- Closes the underside of a drain gutter in a generator skid's side rail and carries the drain's threaded socket.
- Datum: the rail's outer face; heights from the rail's underside, which is level with the floor being drained.
- Gutter: a slot 28 mm wide through the rail's 4 mm lower flange. It starts 25 mm in from the datum with a round end and runs out at the flange's inner edge, 74 mm in.
- Rail's lower outer corner: bent, with an outside radius of 8 mm, so the underside is flat from 8 mm in.
- Tank wall: its outer face stands 70 mm in and runs down from the rail.
- Socket: bought, G3/4, with a 50 mm flange, welded on below. Its axis is 39 mm in, on the gutter's centreline.
- Holds oil and coolant, up to 115 mm deep above it, without leaking.
- Outdoors, exposed to road dirt.
- One a set, 300 a year.

Tightness matters here, not strength: 115 mm of liquid presses with about 1.1 kPa, some 5 N over the whole plate. The plate is 4 mm S235, the same thickness as the rail's flange, so both sides of the weld heat alike.

It is 70 mm long, which leaves 21 mm of lap on each side of the 28 mm gutter. Across the rail it measures 62 mm, from the tank wall to 8 mm short of the rail's outer face. That covers the gutter's round end by 17 mm and ends where the rail's bend begins: on this side the weld lies in the corner between the plate's edge and the bend.

The 28 mm hole sits at the plate's centre, 39 mm from the outer face, under the gutter's round end. It is a little larger than the G3/4 thread, so the socket's bore stays open. The socket's 50 mm flange fits within the 62 mm width. Laser cutting gives outline and hole in one pass, with 2 mm corner radii.

CAD program (CadQuery, mm):

```python
"""Drain plate. Welded tight under the gutter in the rail, its upper face level with the floor that is drained; the drain's socket hangs from it.
The origin is the plate's centre, 39 mm in from the rail's outer face; x runs along the rail, and z points down from the rail's underside."""

import cadquery as cq

SHEET, PLATE = 2, 4
RECESS = 70  # the tank's wall stands this far behind the rail's outer face
SOCKET_HOLE = 28
DRAIN_PLATE_L = 70
DRAIN_PLATE_W = RECESS - 2 * PLATE

result = (
    cq.Workplane("XY")
    .rect(DRAIN_PLATE_L, DRAIN_PLATE_W)
    .extrude(PLATE)
    .edges("|Z")
    .fillet(SHEET)
    .faces(">Z")
    .workplane()
    .hole(SOCKET_HOLE)
)
```
